In a lapping machine, a gear plate hangs under the bed and carries a worm reducer and the lower bearing of the centre shaft. Four equal distance pieces connect the two plates and must keep reducer and bearing in line with their partners in the bed.

- Distance from the bed's underside to the gear plate's top: 210 mm.
- Both plates have a bore of 22 mm, 6 mm deep, at each place, and a 13.5 mm hole from there to the far side. The bed is 25 mm thick, the gear plate 20 mm.
- Places, from the spindle axis: x = ±135, y = -145 and x = ±175, y = 130 mm.
- Weight that hangs on them: about 90 kg (reducer 38, gear plate 25, centre shaft with its gear and drum 23, pulley and idler 6).
- The reducer reacts with up to 530 N·m about a vertical axis.
- Gear teeth pass 33 mm from the nearest piece's axis.
- Greased gears around; 240 pieces a year.

Screws in 13.5 mm holes would let the gear plate shift by more than a millimetre, so alignment has to come from the 22 mm bores. Each hanger has a spigot of 21.98 mm, 5 mm long, at both ends, and bottoms on its shoulders, which stand 210 mm apart.

The weight is little, some 220 N each. The torque counts for more: the farthest hangers take 530,000 N·mm x 223 mm / 173,000 mm² = 680 N sideways. With both ends held, a 40 mm bar gives way by 0.02 mm under that. It also leaves a shoulder 9 mm wide round the spigot, and 13 mm to the nearest gear.

I turn it from mild steel bar and blacken it. Both ends are tapped M12, 29 mm deep, for one screw through each plate. The two ends are alike, so it cannot be fitted upside down.

The part in build123d (millimetres):

```python
"""Hanger. Its spigots put the gear plate's bearing under the spindle, and the reducer under the countershaft's bearing."""

from math import copysign, dist
from build123d import *

SLIP = 0.02
EDGE = 0.5
G14, G38 = 13.2, 16.7  # pipe threads G1/4 and G3/8
PITCH = {3: 0.5, 4: 0.7, 5: 0.8, 6: 1, 8: 1.25, 10: 1.5, 12: 1.75, 16: 2, 20: 2.5, 24: 2, 25: 1.5, 40: 1.5, 45: 1.5, 55: 2, 68: 1.5, 110: 2, 120: 2, G14: 1.337, G38: 1.337}
THREAD_L = {5: 14, 6: 15, 8: 19, 10: 20, 12: 24, 16: 35, 24: 38}  # of blind threads
CUT = Mode.SUBTRACT
GEAR_PLATE_Z = 270
GEAR_PLATE_T = 20
BED_Z = 500
GEAR_PLATE_TOP_Z = GEAR_PLATE_Z + GEAR_PLATE_T
HANGER_D = 40
HANGER_SPIGOT = 22
HANGER_SPIGOT_H = 5


def outline(points, plane=Plane.XY):
    """A polygon; a third number rounds that corner."""
    with BuildSketch() as sketch:
        Polygon(*[p[:2] for p in points], align=None)
        for p in points:
            if len(p) > 2 and p[2]:
                fillet(sketch.vertices().sort_by_distance((p[0], p[1], 0))[0], p[2])
    return plane * sketch.sketch


def drilled(steps, face, places=((0, 0),), plane=Plane.XY):
    """Blind holes from face, in steps of (diameter, as far as), that end in the drill's point."""
    starts, (last, floor) = [face] + [z for d, z in steps], steps[-1]
    wall = [(d / 2, z) for (d, end), start in zip(steps, starts) for z in (start, end)]
    with BuildPart() as tool:
        revolve(outline([(0, face), *wall, (0, floor + copysign(0.3 * last, floor - face))], Plane.XZ), Axis.Z)
    with Locations(*[plane.location * Pos(*p) for p in places]):
        add(tool.part, mode=CUT)


def core_hole(size):
    return round(size - PITCH[size], 1)


def tapped(size, face, end, places=((0, 0),), plane=Plane.XY):
    """Blind threads from face to end, with the core hole drilled two and a half pitches further."""
    drilled([(size, end), (core_hole(size), end + copysign(2.5 * PITCH[size], end - face))], face, places, plane)


def turned(profile, edge=EDGE, mode=Mode.ADD, leads=None):
    """Revolves (radius, height) points about Z, with the square outer corners chamfered; leads gives single points a chamfer of their own."""
    ring = [Vector(p[0], p[1]) for p in profile]
    hand = sum(a.cross(b).Z for a, b in zip(ring, ring[1:] + ring[:1]))
    points = []
    for k, p in enumerate(ring):
        come, go = p - ring[k - 1], ring[(k + 1) % len(ring)] - p
        room, lead = min(come.length, go.length), (leads or {}).get(profile[k])
        size = edge * (room > 2.5 * edge) if lead is None else room if room < 1.2 * lead else lead
        if size and p.X > 0 and len(profile[k]) == 2 and abs(come.dot(go)) < 1e-6 and come.cross(go).Z * hand > 0:
            points += [tuple(p - come.normalized() * size)[:2], tuple(p + go.normalized() * size)[:2]]
        else:
            points.append(profile[k])
    revolve(outline([p for k, p in enumerate(points) if dist(p[:2], points[k - 1][:2]) > 1e-6], Plane.XZ), Axis.Z, mode=mode)


def stepped(start, outside, bore=0, zero=0, edge=EDGE):
    """A turned body that rises from start in steps of (diameter, up to), outside and in its bore; zero is the height of its origin.
    Two more numbers on a step are the chamfers at its lower and upper end."""
    def side(steps):
        lows = [start] + [step[1] for step in steps]
        return [((d / 2, z - zero), lead) for (d, top, *leads), low in zip(steps, lows) for z, lead in zip((low, top), leads or (None, None))]
    points = side(outside) + side(bore if isinstance(bore, list) else [(bore, outside[-1][1])])[::-1]
    turned([p for p, lead in points], edge, leads=dict(points))


height, spigot, rise = BED_Z - GEAR_PLATE_TOP_Z, HANGER_SPIGOT - SLIP, HANGER_SPIGOT_H
with BuildPart() as part:
    stepped(-rise, [(spigot, 0), (HANGER_D, height), (spigot, height + rise)])
    tapped(12, -rise, THREAD_L[12])
    tapped(12, height + rise, height - THREAD_L[12])

result = part.part
```
